A small ring is wanted to pass the force of a coil spring to the tip of a vacuum nozzle. Zero is the front face of the tube that the tip is pressed into.

In front of that face the tip has a neck, 2.1 mm in diameter and 1.65 mm long, and then a shoulder 2.5 mm in diameter. The ring goes on the neck before the tip is pressed in, and must not keep the tip from seating. The tube is 2.99 mm outside.

The spring is 3.9 mm outside, of 0.3 mm wire, and surrounds the tube. It pushes the ring forward with 1.3 N at rest and 1.9 N at full stroke. The ring travels with the tip, indoors, near flux. It should add next to nothing to the moving mass. Yearly need: 3,000.

With 1.9 N to carry, plastic is enough. The ring bears on the tip's shoulder over 1.3 mm², so the pressure is 1.5 MPa. Acetal takes that, is light, and moulds cleanly at this size.

The bore is 2.15 mm, a free fit on the 2.1 mm neck. The ring is 1.6 mm long, 0.05 less than the neck, so the tip seats on the tube and not on the plastic. Once the tip is in, the ring is caught between tube and shoulder and needs no other fixing.

The rim is 4.2 mm across and 0.7 mm thick, which covers the whole end coil of the 3.9 mm spring. From there the ring tapers to 2.8 mm at the tip's shoulder. The taper saves mass and helps the piece leave a mould that parts at the spring's face.

CAD program (OpenSCAD, mm):

```openscad
// Spring seat.

$fn = 96;

seat_d = 4.2;
seat_rim_l = 0.7;
seat_l = 1.6;
seat_nose_d = 2.8;
seat_bore = 2.15;

rotate_extrude()
    polygon([
        [seat_bore / 2, 0],
        [seat_d / 2, 0],
        [seat_d / 2, seat_rim_l],
        [seat_nose_d / 2, seat_l],
        [seat_bore / 2, seat_l]
    ]);
```
